- Takes power from a sealed gear motor's shaft to a wheel gear running in pool water.
- Datum: outer face of the flange on its bearing bush, outward positive (mm).
- Bush: bore 14.06, from −12 to 0.
- Shaft: 8 diameter, two flats 6.0 apart, ending at −21.2; the flats are 13.5 long.
- Motor's seal housing ends at −33.2.
- Wheel gear: 54 teeth, module 1.5, 20°, from 0.8 to 8.8, centre 53.25 away; the wheel's web begins at 8.8.
- Torque: 1.8 N m in a jam, either way; about 85 rpm in service.
- The bush, not the motor, should take the side load.
- Quantity: 60,000 a year.

The centre distance leaves 17 teeth. The harder question is the thin hub on the shaft.

Two flats share the torque over about 11 mm of grip. The peak pressure at their edges is then 1,800 / (2 × 11 × 2.65² / 3) = 35 MPa. Glass-filled PBT carries that and takes up little water, so the journal keeps its fit.

For that grip the bore is parallel, 8.04 mm across and 6.04 mm between its flats, from the lead-in to 3 mm past the shaft's end. A draft of 0.55° would open it by 0.11 mm a side toward the mouth, and the flats would bear only near the shaft's end. If 3 mm of them bore, the pressure would be 1,800 / (2 × 3 × 2.65² / 3) = 128 MPa, about the plastic's tensile strength. A polished core and an ejector sleeve release so short a bore.

With shaft and bush in line, the bore's play lets the journal move 26.7 × 0.04 / 11 = 0.10 mm at the bush's outer edge. Its gap there is 0.08 mm, so it meets the bush before the shaft has to bend.

The teeth are 8 mm wide and overlap the wheel gear by 7.5 mm. A jam puts 141 N on them. A tooth is 2.3 mm thick at its root, 2.9 mm below a load at the tip, so it bends with 6 × 141 × 2.9 / (7.5 × 2.3²) = 62 MPa. That leaves out the notch. Glass-filled plastic bears sharp corners badly, the more so when the load reverses, so the roots have a radius of 0.4 mm. The notch then raises the stress about 1.4 times, to 87 MPa, two thirds of the plastic's tensile strength. The radius ends 11.24 mm from the axis, and the wheel gear's tips come no nearer than 53.25 − 42 = 11.25 mm.

Teeth and journal are one moulding. The journal is 13.9 mm at the teeth, tapers slightly for draft, and reaches 33 mm inward over the shaft. A recess in the outer face keeps the section from becoming a thick lump. The gate sits on a stem in its middle, so no weld line crosses a tooth.

The model, in FreeCAD:

```python
"""Pinion. z points outward; z = 0 is the teeth's inner face, 0.3 mm outside the brief's datum."""

import math
import FreeCAD as App
import Part
from FreeCAD import Vector

SIDES = (-1, 1)
MODULE = 1.5
PINION = 17
GEAR_W = 8
BACKLASH = 0.3
ROOT_R = 0.4  # it ends below the reach of the wheel gear's tips
JOURNAL_D = 13.9
PINION_HUB = 33
SHAFT_D = 8
SHAFT_FLAT = 7
PINION_FLATS = 2


def tan(degrees):
    return math.tan(math.radians(degrees))


def peg(d, root, tip, draft=1.0):
    """A round boss or cored hole from z = root to z = tip, d across at its tip."""
    height = abs(tip - root)
    return Part.makeCone(d / 2 + height * tan(draft), d / 2, height, Vector(0, 0, root), Vector(0, 0, tip - root))


def gear(teeth):
    """Involute teeth, 20 degrees, one of them centred on +x."""
    pitch = MODULE * teeth / 2
    base, root, tip = pitch * math.cos(math.radians(20)), pitch - 1.25 * MODULE, pitch + MODULE
    low = max(base, root)

    def involute(r):
        return math.tan(math.acos(base / r)) - math.acos(base / r)

    def half(r):
        return (math.pi * MODULE - BACKLASH) / 4 / pitch + involute(pitch) - involute(max(r, base))

    def at(r, way, k):
        angle = 2 * math.pi * k / teeth + way * half(r)
        return Vector(r * math.cos(angle), r * math.sin(angle), 0)

    edges = []
    for k in range(teeth):
        for way in SIDES:
            flank = [Part.Arc(at(low, way, k), at((low + tip) / 2, way, k), at(tip, way, k)).toShape()]
            if low > root:
                flank = [Part.makeLine(at(root, way, k), at(low, way, k))] + flank
            if way < 0:
                edges += flank + [Part.makeLine(at(tip, -1, k), at(tip, 1, k))]
            else:
                edges += flank[::-1]
        edges += [Part.makeLine(at(root, 1, k), at(root, -1, k + 1))]
    body = Part.Face(Part.Wire(edges)).extrude(Vector(0, 0, GEAR_W))
    corners = [
        e for e in body.Edges
        if abs(e.CenterOfMass.z - GEAR_W / 2) < 0.01
        and math.hypot(e.CenterOfMass.x, e.CenterOfMass.y) < root + 0.01
    ]
    return body.makeFillet(ROOT_R, corners)


def flatted(length, play=0.0, flats=1):
    """The motors' shaft end, 8 mm with one flat or two."""
    shaft = Part.makeCylinder((SHAFT_D + play) / 2, length)
    for k in range(flats):
        flat = Part.makeBox(SHAFT_D, SHAFT_D, length, Vector(SHAFT_FLAT + play / 2 - SHAFT_D / 2, -SHAFT_D / 2, 0))
        flat.rotate(Vector(0, 0, 0), Vector(0, 0, 1), 360 * k / flats)
        shaft = shaft.cut(flat)
    return shaft


def small_gear(hub):
    """17 teeth on a hollow journal that runs in a bush in the chassis wall; z = 0 is the teeth's inner face."""
    part = gear(PINION)
    part = part.fuse(peg(JOURNAL_D - 2 * hub * tan(0.6), 0, -hub, 0.6)).removeSplitter()
    return part.cut(peg(16, GEAR_W, 2.5))


pinion = small_gear(PINION_HUB)
pinion = pinion.fuse(peg(3.2, 2.5, GEAR_W)).removeSplitter()  # the gate's stem
pinion = pinion.cut(peg(5.3, -PINION_HUB, 0, 0.6))  # it stays clear of the flats
# no draft: the flats bear along the whole grip
pinion = pinion.cut(flatted(14.5, 0.04, PINION_FLATS).translated(Vector(0, 0, -PINION_HUB)))
pinion = pinion.cut(Part.makeCone(SHAFT_D / 2 + 0.5, 0, SHAFT_D / 2 + 0.5, Vector(0, 0, -PINION_HUB)))

result = pinion.removeSplitter()
Part.show(result)
```
